Oil that raises a press brake's ram is shared between two cylinders at a tee in the machine's middle, and a rigid line must run from there to each side. From the tee's centre, with its socket facing sideways, the elbow at the cylinder lies 858 mm outward and 111 mm lower, in the same vertical plane, its socket facing up. Both are cutting-ring fittings for 14 mm tube: the tube stops 16 mm from the centre and the nut ends at 38 mm. Each line carries 9.8 l/min at up to 230 bar, with relief at 315 bar. Two go into each machine, 400 a year.

Both sockets lie in one plane at right angles, so a single 90 degree bend joins them: 842 mm across, then 95 mm down. One bend also makes the piece usable on either side when it is turned round.

The fittings set 14 mm outside. With a 2 mm wall the bore is 10 mm and the oil moves at 2.1 m/s. At 315 bar the wall carries 31.5 x 14 / (2 x 2) = 110 N/mm², less than half the yield of S235.

I bend it at 35 mm radius. The short leg then keeps 60 mm straight, of which 22 mm disappears into the fitting, so the nut can slide back for assembly. Seamless precision tube is needed for the cutting rings to grip and seal. The cut length is about 922 mm, and the pipe is zinc plated.

The model, in CadQuery:

```python
"""Lift pipe. Origin in the middle of its end in the tee, 16 mm outward from the tee's centre; +x points outward, +z up."""

import cadquery as cq

SIDE_X = 1025
JAW_FRONT = 95
CYL_Z = 1665
CYL_HALF = JAW_FRONT
LOW_PORT = (45, 44)  # y, z on the inboard face
HOLDING_BLOCK = (60, 50, 50)
PIPE = (14, 2, 35)  # outside, wall, bend radius
ELBOW_H = 22
PIPE_SEAT = 16
LIFT_PIPE_Z = 1820

d, wall, r = PIPE
port = SIDE_X - CYL_HALF - HOLDING_BLOCK[2] - ELBOW_H
end_x = port - PIPE_SEAT
end_z = CYL_Z + LOW_PORT[1] + PIPE_SEAT - LIFT_PIPE_Z

path = (
    cq.Workplane("XZ")
    .lineTo(end_x - r, 0)
    .tangentArcPoint((end_x, -r), relative=False)
    .lineTo(end_x, end_z)
)

result = cq.Workplane("YZ").circle(d / 2).circle(d / 2 - wall).sweep(path)
```
